This is the fast intermediate gear of a servo: it takes 4.4 N of tooth load from a 10-tooth brass pinion (module 0.25, shift 0.45) 8.75 mm away and drives a 50-tooth brass wheel (module 0.3, shift -0.4) 9.3 mm away on the same side, with 17 N at stall, at ratios of 6 and 4.17 to 1. It turns at 2,580 rpm in grease on a fixed steel pin of 1.99 mm, between a bush face at zero and another gear at 3.5 mm; the motor pinion's teeth reach from -0.35 to 1.35 mm and the brass wheel's from 1.35 to 3.25 mm. Quiet running and low inertia matter, and 30,000 are wanted a year.

The ratios set 60 teeth for the wheel and 12 for the pinion above it. Loads are low and speed is high, so glass-filled nylon suits: it is light, quiet against brass, and lets both sets of teeth be moulded in one piece.

The small teeth are the weak ones, at 17 N / (1.9 x 0.3 mm) = 30 MPa before form factor. They therefore keep their full thickness, and the brass wheel's are thinned for backlash instead. A shift of 0.4 keeps them from being undercut.

The wheel is 1 mm thick, with its web sunk by 0.15 mm. The whole gear is 3.4 mm high, which leaves 0.05 mm at each end.

A central gate fills the disc evenly and keeps it round. Drilling and reaming then remove the gate and open the bore, while the gear sits in a nest on its own teeth, so that the bore runs true to them. At 2.01 mm the bore has 0.02 mm of play on the pin.

The part in CadQuery (millimetres):

```python
"""First gear."""

from math import acos, cos, degrees, pi, radians, sin, tan
import cadquery as cq


class Teeth:
    def __init__(self, module, count, shift, thinning, topping=0, pressure=20, dedendum=1.25):
        self.module = module
        self.count = count
        self.shift = shift
        self.thinning = thinning
        self.topping = topping
        self.pressure = pressure
        self.dedendum = dedendum

    @property
    def pitch(self):
        return self.module * self.count / 2

    @property
    def tip(self):
        return self.pitch + self.module * (1 + self.shift - self.topping)

    @property
    def root(self):
        return self.pitch - self.module * (self.dedendum - self.shift)


WHEEL_1 = Teeth(0.25, 60, -0.45, 0.04)
PINION_1 = Teeth(0.3, 12, 0.4, 0, dedendum=1.35)
PIN_D = 2
BORE_EDGE = 0.15
GEAR_1_BORE = 2.01  # nylon runs with more play than steel
WHEEL_1_T = 1
GEAR_1_H = 3.4
WEB_1_SUNK = 0.15
MARK_D = 1.4
MARK_R = 4.6


def polar(radius, angle):
    return radius * cos(radians(angle)), radius * sin(radians(angle))


def gear_outline(teeth, z=0):
    """Involute spur gear, with a tooth on +X."""
    alpha, pitch = radians(teeth.pressure), teeth.pitch
    base = pitch * cos(alpha)
    thickness = teeth.module * (pi / 2 + 2 * teeth.shift * tan(alpha)) - teeth.thinning

    def half(radius):
        angle = acos(min(base / radius, 1))
        return degrees(thickness / (2 * pitch) + tan(alpha) - alpha - tan(angle) + angle)

    fillet_top, step = teeth.root + 0.3 * teeth.module, 360 / teeth.count
    foot, tip = max(base, fillet_top), teeth.tip
    middle = (foot + tip) / 2
    outline = cq.Workplane("XY", origin=(0, 0, z)).moveTo(*polar(fillet_top, -half(foot)))
    for k in range(teeth.count):
        a = k * step
        if foot > fillet_top:
            outline = outline.lineTo(*polar(foot, a - half(foot)))
        outline = (
            outline
            .threePointArc(polar(middle, a - half(middle)), polar(tip, a - half(tip)))
            .threePointArc(polar(tip, a), polar(tip, a + half(tip)))
            .threePointArc(polar(middle, a + half(middle)), polar(foot, a + half(foot)))
        )
        if foot > fillet_top:
            outline = outline.lineTo(*polar(fillet_top, a + half(foot)))
        outline = outline.threePointArc(
            polar(teeth.root, a + step / 2), polar(fillet_top, a + step - half(foot))
        )
    return outline.close()


def make_gear_1():
    # ejector marks
    marks = (
        cq.Workplane("XY", origin=(0, 0, WHEEL_1_T - WEB_1_SUNK))
        .polarArray(MARK_R, 0, 360, 6)
        .circle(MARK_D / 2)
        .extrude(-0.05)
    )
    pinion = gear_outline(PINION_1, WHEEL_1_T).extrude(GEAR_1_H - WHEEL_1_T)
    return (
        gear_outline(WHEEL_1)
        .extrude(WHEEL_1_T)
        .faces(">Z")
        .workplane(origin=(0, 0, 0))
        .circle(WHEEL_1.root - 0.4)
        .circle(PINION_1.tip + 0.5)
        .cutBlind(-WEB_1_SUNK)
        .cut(marks)
        .union(pinion)
        .faces("<Z")
        .workplane(origin=(0, 0, 0))
        .cskHole(GEAR_1_BORE, PIN_D + 2 * BORE_EDGE, 90)
    )


result = make_gear_1()
```
